Safety bumpers on a patrol vehicle must stand clear of its plastic shell. Each of their four bolts passes through one of these parts.

- It fills a gap of 32 mm between a painted 6 mm aluminium plate and the bumper's aluminium back rail.
- An M8 bolt runs through it and is tightened to about 5 kN.
- It also takes up to 330 N of push from the bumper, along the bolt.
- Wet and salty roads in winter.
- 200 a year, all alike.

This is a plain ring, turned from aluminium bar. Both neighbours are aluminium, so a ring of the same adds no second metal between them in salt water.

The length is the gap, 32 mm. The bore is 8.5 mm, which slides over an M8 bolt without letting the ring sit far off centre. I choose 20 mm outside: inside the chamfers each end face is then 213 mm², and 5 kN of bolt load presses on the paint and the rail with about 24 MPa. The 330 N from the bumper adds little.

All four edges have a 0.5 mm chamfer, so that no burr cuts the paint and the bolt finds its way in.

The model, in CadQuery:

```python
"""Bumper spacer."""

import cadquery as cq

BUMPER_SPACER = 32


def ring(bore, d, length, edge):
    """A plain ring on z = 0; edge chamfers its four edges."""
    return (
        cq.Workplane("XY")
        .circle(d / 2)
        .circle(bore / 2)
        .extrude(length)
        .faces("<Z or >Z")
        .edges()
        .chamfer(edge)
    )


result = ring(8.5, 20, BUMPER_SPACER, 0.5)  # bore, outside, length, chamfer
```
